- Holds three cable sockets and a harness clip in a robot's base, standing on an upright mounting plate.
- Datum: the mounting plate's face and the socket plane, which is the front face of the panel that the sockets snap into and stands square to it. "Up" runs along both; "out" is the distance from the plate.
- Plate: two M3 studs, 10.5 mm in front of the socket plane, at −18 and +60 up. A battery holder begins 18.5 mm in front, and a sensor board 2.3 mm behind, 6 to 7.6 mm out.
- Sockets, 10 mm wide, for 2 mm panels, all centred 55 mm out with their length outwards: 36 mm long at −1 up, 19 at −17, 15 at −33.
- Harness clip: M4 at +64 up, 25 mm out.
- Leads must pass between clip and sockets.
- Pushing in a plug: about 50 N.
- 3,000 a year.

The sockets snap into 2 mm panels, so the whole bracket is 2 mm DC01 sheet, laser cut and bent once. The foot is 16 mm wide, carries the two stud holes and stays clear of the battery holder. The upright's back is only 0.3 mm from the sensor board, and the stud holes give 0.2 mm either way, so the bracket is held forward while its nuts are tightened.

The upright is cut to two arms on a common spine 11 mm high. The socket arm is 58 mm wide and reaches 80 mm out, 7 mm past the longest socket. The clip's arm is 18 mm wide and 34 mm long, with a Ø5.4 hole for a pressed-in M4 nut, because the back is hard to reach. The 40 mm gap between them lets the leads through.

Each window has 0.3 mm of play, and 5.7 mm of sheet remains between neighbours. A push of 50 N, 44 mm above the spine, gives 6 × 50 × 44 / (58 × 2²) = 57 MPa at the arm's root. The bend bears more, as its lever is 55 mm and the load is drawn to the stud at −18: if only 40 mm of its length works, 6 × 50 × 55 / (40 × 2²) = 103 MPa. DC01 yields at 140 MPa or more, so both hold.

CAD program (build123d, mm):

```python
"""Connector bracket. An angle of sheet with two arms: one for the power, brake and signal sockets, one for the harness clamp.
The origin lies on the mounting plate's face, in the socket plane; X points to the front, Y up and Z out."""

from collections import namedtuple
from build123d import *

CLEAR = {3: 3.4, 4: 4.5, 5: 5.5, 8: 9}
CLINCH_HOLE = 5.4
SHEET = 2
BEND_R = 2
BOARD_PLATE_AT = (92, 83)
BRACKET_FOOT = 16
BRACKET_SPINE = 11
BRACKET_ENDS = (-44, 72)
BRACKET_HOLES = [(10.5, -18), (10.5, 60)]
CONNECTOR_ARM, CLAMP_ARM = (58, 80), (18, 34)  # width and reach of the bracket's two arms
Connector = namedtuple("Connector", "length y reach")
CONNECTORS = POWER_CONNECTOR, BRAKE_CONNECTOR, SIGNAL_CONNECTOR = Connector(36, -1, 55), Connector(19, -17, 55), Connector(15, -33, 55)  # 16, 8 and 6 ways in two rows, 4.2 pitch
CONNECTOR_W = 10
BINDING_L = 10
HARNESS_BASE_Z = 142
HANGING = (Align.CENTER, Align.CENTER, Align.MAX)


def downward(points, z):
    """Places of holes or screws that go down from height z."""
    return [Pos(x, y, z) for x, y in points]


def drilled(places, d, depth):
    with Locations(*places):
        Cylinder(d / 2, depth, align=HANGING, mode=Mode.SUBTRACT)


def round_holes(points, d):
    with Locations(*points):
        Circle(d / 2, mode=Mode.SUBTRACT)


BRACKET_FACE = Location(Plane.YZ)  # looks to the front, along X; its x is up, its y the distance out from the mounting plate
CLAMP_SPOT = (HARNESS_BASE_Z + BINDING_L / 2 - BOARD_PLATE_AT[1], 25)


def bracket_outline(start):
    (low, high), (wide, far), (narrow, near) = BRACKET_ENDS, CONNECTOR_ARM, CLAMP_ARM
    with BuildSketch() as outline:
        Polygon((low, start), (high, start), (high, near), (high - narrow, near), (high - narrow, BRACKET_SPINE), (low + wide, BRACKET_SPINE), (low + wide, far), (low, far), align=None)
        fillet([v for v in outline.vertices() if v.Y > BRACKET_SPINE - 1], 3)
        round_holes([CLAMP_SPOT], CLINCH_HOLE)
        for c in CONNECTORS:
            with Locations((c.y, c.reach)):
                RectangleRounded(c.length + 0.3, CONNECTOR_W + 0.3, 0.5, rotation=90, mode=Mode.SUBTRACT)
    return outline.sketch


low, high = BRACKET_ENDS
with BuildPart() as bracket:
    with BuildSketch(Plane.XZ) as section:
        Polygon((BRACKET_FOOT, 0), (BRACKET_FOOT, SHEET), (0, SHEET), (0, CONNECTOR_ARM[1]), (-SHEET, CONNECTOR_ARM[1]), (-SHEET, 0), align=None)
        for corner, radius in (((0, SHEET), BEND_R), ((-SHEET, 0), BEND_R + SHEET)):
            fillet(section.vertices().sort_by_distance(corner)[0], radius)
    extrude(amount=high - low, both=True)
    extrude(BRACKET_FACE * bracket_outline(0), BRACKET_FOOT, both=True, mode=Mode.INTERSECT)
    drilled(downward(BRACKET_HOLES, SHEET), CLEAR[3], SHEET)

result = bracket.part
```
